Design the lid of the battery bay in a robot's base. Two cells on a small circuit board keep the position counts while the robot is off. A fitter should bring the board out together with the lid, and change a cell without reaching into the casting.

Origin: centre of the bay's opening.
- Opening: 152 × 76 mm.
- Milled face round it: 112 mm to each side, 55 mm up and 54 mm down.
- Threads in the face: M5, 10 mm deep, at 100 mm to each side and 35 mm up and down.
- Board: 100 × 70 mm, with M3 holes at 45 and 30 mm from its centre. Its back needs at least 5 mm of air.
- Seal: 1 mm rubber sheet between lid and face.

It has to pass IP54 in coolant splash. The board weighs next to nothing. One for each robot, 400 a year.

The lid carries the board on its inner side, so both come out in one move. Four 8 mm standoffs are pressed into 4.2 mm holes at 45 and 30 mm, flush with the outside, which leaves 6.1 mm behind the board. Their threads run right through, so the board's screws go in with thread locker to close them. These holes are reamed after cutting, because a laser-cut hole is too rough for a press fit.

The rest is a flat plate, laser-cut from 1.9 mm DC01, tumbled and powder-coated. At 218 × 104 mm it stays at least 2 mm inside the milled face. It overlaps the opening by 33 mm at the ends and 14 mm above and below, which gives the rubber a wide band.

Eight 5.5 mm holes take M5 screws. With the four at the corners alone, 200 mm apart along the lid, only the sheet's stiffness would press the rubber between them. That is too little. To squeeze rubber of about 4 MPa by 0.15 mm, the 14 mm band needs some 8 N on every millimetre of its length, and half the lid's width, clamped 200 mm apart, would bow about 5 mm under that. Such a lid would not hold the seal that IP54 needs.

So each long side has two more screws, 33 mm to each side of the middle and 46 mm above or below the centre. At 67 mm apart the sheet bows only 0.07 mm, and the rubber stays pressed. I ask the casting's designer for four more M5 threads at these places, and the rubber's designer for four more 5.5 mm holes. The casting's wall is 11 mm thick there, so these threads are 7 mm deep. All eight screws are 8 mm long, so that none can bottom in them. The long sides are still the ones to watch in the splash test.

CAD program (CadQuery, mm):

```python
"""Battery lid. z = 0 is its inner side, which lies on the rubber."""

import cadquery as cq

SHEET = 1.9
CLEARANCE = {3: 3.4, 4: 4.5, 5: 5.5, 6: 6.6, 8: 9, 10: 11, 12: 13.5, 16: 17.5}


def corners(width, height):
    return [(u * width / 2, v * height / 2) for u, v in ((1, 1), (-1, 1), (-1, -1), (1, -1))]


BAY_SCREWS = corners(200, 70) + corners(66, 92)  # the second four keep the rubber pressed along the long sides
BOARD_SCREWS = corners(90, 60)
STANDOFF_HOLE = 4.2


def make_battery_lid():
    return (
        cq.Workplane("XY")
        .box(218, 104, SHEET, centered=(True, True, False))
        .edges("|Z")
        .fillet(6)
        .faces(">Z")
        .workplane()
        .pushPoints(BAY_SCREWS)
        .hole(CLEARANCE[5])
        .pushPoints(BOARD_SCREWS)
        .hole(STANDOFF_HOLE)
    )


result = make_battery_lid()
```
